This body holds a robot joint's stator and front rotor bearing; distances run rearward from the face where the gear's brim (79.8 outside, 60 bore) lies. Inside sit a 37 x 7 bearing from -11.5, within the gear's 41.7 bore, a 38 x 4 seal from -3.5, a 60 x 12 stator from 6 (pin groove at 216°, windings 56.4 across from 1.5 to 22.5), and a 62 mm brake plate entering 3.5 at the rear rim, 28; a cover of 76 bore butts at 25.5. M2.5 screws arrive in front on 70 (±22.5, ±67.5, ±157.5, -112.5°) and 72 (±90, 112.5°), behind on 68 (30, 45, 60° per quadrant); 3 mm dowels project 3.5 on 72 (0, ±135°), M3 side screws enter at 8.5 every 45° from -9°, an 11.8 x 5.2 motor plug stands at radius 34, 180°, thermistor leads leave at 90°; 1.3 N m, 70 °C, 1,200 yearly.

The bearing, stator and brake plate must share one axis, so their seats are bored in one chucking, in 6061 for low mass.

- **Nose.** It is 40.4 across, 0.65 clear of the 41.7 bore, with a 1.7 wall over the bearing. A 2 mm web joins it to the body. A 1 mm lip stops the bearing.
- **Bearing seat.** It is 37.02, for bonding. Between 20 and 70 °C aluminium outgrows the steel ring by about 0.02, which would free a light press.
- **Stator.** It is bonded in a 60.04 bore against a 0.8 step. A 2 mm pin hole in the floor of one side thread clocks it.
- **Rims.** A 59.98 pilot centres the gear and a 75.96 spigot the cover. The dowel holes are 3.2, so the dowels do not fight the pilot.
- **Leads.** The plug has a 3.5 deep seat with a slot below it for the motor leads. One of three milled bays passes the thermistor's.

The body is anodised.

The part in CadQuery (millimetres):

```python
"""Motor housing."""

from math import cos, radians, sin, tan
import cadquery as cq

EDGE, LEAD = 0.3, 0.5  # broken edge, lead-in chamfer
PILOT_PLAY = 0.02
BOND = 0.04
PITCH = {2: 0.4, 2.5: 0.45, 3: 0.5, 4: 0.7}  # ISO coarse threads
SCREW = 2.5
QUARTERS = (0, 90, 180, 270)
BODY_D = 80
RING_AT = 10
RING_L = 20.5
BRIM_T = 2.5
HOUSING_L = 25.5
HOUSING_AT = RING_AT + RING_L + BRIM_T
HOLE_CHAMFER = 0.4
SEAL_W = 4
PAN_PCD = 70
PAN_ANGLES = (22.5, 67.5, 157.5, -157.5, -112.5, -67.5, -22.5)
CAP_PCD, CAP_ANGLES = 72, (90, 112.5, -90)
DOWEL_L = 12
DOWEL_GRIP = 6
DOWEL_HOLE = 3.2
DOWEL_ANGLES = (0, 135, -135)
DOWEL_AT = RING_AT + RING_L - DOWEL_GRIP
DOWEL_DEPTH = DOWEL_AT + DOWEL_L - HOUSING_AT + 1
CAM_AT = 13.5
CAM_HUB_L = 8
BRIM_BORE = 60
RADIAL_THREAD, RADIAL_AT, RADIAL_DEPTH = 3, 8.5, 5
RADIAL_ANGLES = [45 * k - 9 for k in range(8)]
NOSE_D, NOSE_BORE, LIP_T, HOUSING_PILOT_L, FRONT_WALL, WALL_CORNER = 40.4, 34, 1, 1.5, 0.5, 1.5
WINDING_BORE, STATOR_STEP, SPIGOT_D, SPIGOT_L = 58.4, 6, 76, 2.5
RING_THREAD_L, REAR_THREAD_L, REAR_PCD = 6, 7.2, 68
LEG_ANGLES = [q + 45 for q in QUARTERS]
EAR_ANGLES = [q + 60 for q in QUARTERS]  # the brake plate's screws
COVER_ANGLES = [q + 30 for q in QUARTERS]
PHASE_ANGLE = 180
WAY_R, WAY_SPAN, WAY_DEPTH, WAY_TURNS = 33, (74, 106), 9.5, (0, 180, 270)  # three bays; the first takes the thermistor's leads
PHASE_SEAT_DEPTH, PHASE_SEAT_PLAY, PHASE_SLOT_W = 3.5, 0.2, 9  # the phase plug's seat in the rim, and the slot under it for its leads
PIN_D = 2
PIN_ANGLE = RADIAL_ANGLES[5]
HOUSING_BACK = HOUSING_L + SPIGOT_L
STATOR_D = 60
BEARING_D = 37
BEARING_SEAT = BEARING_D + PILOT_PLAY
SHAFT_SEAL_D = 38
FRONT_BEARING_AT = CAM_AT + CAM_HUB_L
NOSE_L = HOUSING_AT - FRONT_BEARING_AT + LIP_T
BRAKE_D = 62
BRAKE_PILOT_L = 3.5
BAY_W = 8
CUTTER_R = 2.2  # inside corners of the phase plug's seat and of its leads' slot
PHASE_SOCKET = (11.8, 5.2, 7)
PHASE_R = 34


def polar(r, angle):
    return r * cos(radians(angle)), r * sin(radians(angle))


def around(pcd, angles, z, front=False):
    """Places on a hole circle, facing the rear or the front."""
    return [cq.Location((*polar(pcd / 2, a), z), (180 * front, 0, 0)) for a in angles]


def radial(r, angles, z):
    """Places on a cylinder, facing outward."""
    return [cq.Location((0, 0, 0), (0, 0, a)) * cq.Location((r, 0, z), (0, 90, 0)) for a in angles]


def corners(profile):
    """A turned profile's corners (diameter, z) or (diameter, z, chamfer) as points (radius, z)."""
    points = [cq.Vector(c[0] / 2, c[1]) for c in profile]
    out = []
    for k, (corner, point) in enumerate(zip(profile, points)):
        sides = (points[k - 1], points[(k + 1) % len(points)])
        out += [point + (side - point).normalized() * corner[2] for side in sides] if len(corner) > 2 else [point]
    return [(p.x, p.y) for p in out]


def turned(profile):
    return cq.Workplane("XZ").polyline(corners(profile)).close().revolve(360, (0, 0), (0, 1))


def tapped(d, depth, sink=0.2):
    """A blind thread as a cutter, its mouth on z = 0: the core hole runs three pitches further."""
    core, drilled = d - PITCH[d], depth + 3 * PITCH[d]
    return turned([(0, sink), (d + 4 * sink, sink), (d, -sink), (d, -depth), (core, -depth), (core, -drilled), (0, -drilled - core / 2 / tan(radians(59)))])


def cut_at(body, cutter, places):
    for place in places:
        body = body.cut(cutter.val().moved(place))
    return body


def bays(r, span, z, turns=QUARTERS):
    """Arcs of the bay's width, a quarter turn apart."""
    inner, outer = r - BAY_W / 2, r + BAY_W / 2
    outline = cq.Workplane("XY", origin=(0, 0, z))
    for q in turns:
        start, end = q + span[0], q + span[1]
        middle = (start + end) / 2
        outline = (
            outline.moveTo(*polar(outer, start))
            .threePointArc(polar(outer, middle), polar(outer, end))
            .tangentArcPoint(polar(inner, end), relative=False)
            .threePointArc(polar(inner, middle), polar(inner, start))
            .tangentArcPoint(polar(outer, start), relative=False)
            .close()
        )
    return outline


def housing_profile():
    pilot, spigot, seat = BRIM_BORE - PILOT_PLAY, SPIGOT_D - 2 * PILOT_PLAY, FRONT_BEARING_AT - HOUSING_AT
    stator, recess, seal = STATOR_D + BOND, HOUSING_BACK - BRAKE_PILOT_L - LEAD, FRONT_WALL - SEAL_W
    return [(NOSE_BORE, -NOSE_L), (NOSE_D, -NOSE_L, LEAD), (NOSE_D, -HOUSING_PILOT_L), (pilot, -HOUSING_PILOT_L, EDGE), (pilot, 0), (BODY_D, 0, 0.4),
            (BODY_D, HOUSING_L, EDGE), (spigot, HOUSING_L), (spigot, HOUSING_BACK, EDGE), (BRAKE_D, HOUSING_BACK, LEAD), (BRAKE_D, recess), (stator, recess, LEAD),
            (stator, STATOR_STEP), (WINDING_BORE, STATOR_STEP), (WINDING_BORE, FRONT_WALL, WALL_CORNER), (SHAFT_SEAL_D, FRONT_WALL, LEAD), (SHAFT_SEAL_D, seal),
            (BEARING_SEAT, seal, 0.2), (BEARING_SEAT, seat), (NOSE_BORE, seat)]


def phase_pockets():
    """Centre, size and depth of the phase plug's seat and of its leads' slot; both open into the bore."""
    outer, inner = PHASE_R + (PHASE_SOCKET[1] + PHASE_SEAT_PLAY) / 2, STATOR_D / 2 - 2 * CUTTER_R
    centre = polar((outer + inner) / 2, PHASE_ANGLE)
    return [(centre, (outer - inner, PHASE_SOCKET[0] + PHASE_SEAT_PLAY), PHASE_SEAT_DEPTH), (centre, (outer - inner, PHASE_SLOT_W), WAY_DEPTH)]


housing = turned(housing_profile())
housing = cut_at(housing, tapped(SCREW, RING_THREAD_L), around(PAN_PCD, PAN_ANGLES, 0, front=True) + around(CAP_PCD, CAP_ANGLES, 0, front=True))
housing = cut_at(housing, tapped(SCREW, REAR_THREAD_L), around(REAR_PCD, LEG_ANGLES + EAR_ANGLES + COVER_ANGLES, HOUSING_BACK))
housing = cut_at(housing, tapped(RADIAL_THREAD, RADIAL_DEPTH, HOLE_CHAMFER), radial(BODY_D / 2, RADIAL_ANGLES, RADIAL_AT))

# seen from the front, the angles run the other way
front = cq.Workplane(cq.Plane((0, 0, 0), (1, 0, 0), (0, 0, -1)))
housing = (
    housing.copyWorkplane(front)
    .pushPoints([polar(CAP_PCD / 2, -a) for a in DOWEL_ANGLES])
    .cskHole(DOWEL_HOLE, DOWEL_HOLE + 2 * EDGE, 90, DOWEL_DEPTH)
)

pin_hole = cq.Workplane("XY").circle(PIN_D / 2).extrude(-((BODY_D - STATOR_D) / 2 + 1))
housing = cut_at(housing, pin_hole, radial(BODY_D / 2, [PIN_ANGLE], RADIAL_AT))

housing = housing.cut(bays(WAY_R, WAY_SPAN, HOUSING_BACK, WAY_TURNS).extrude(-WAY_DEPTH))
for centre, size, depth in phase_pockets():
    pocket = cq.Workplane("XY", origin=(*centre, HOUSING_BACK)).rect(*size).extrude(-depth).edges("|Z").fillet(CUTTER_R)
    housing = housing.cut(pocket)

result = housing
```
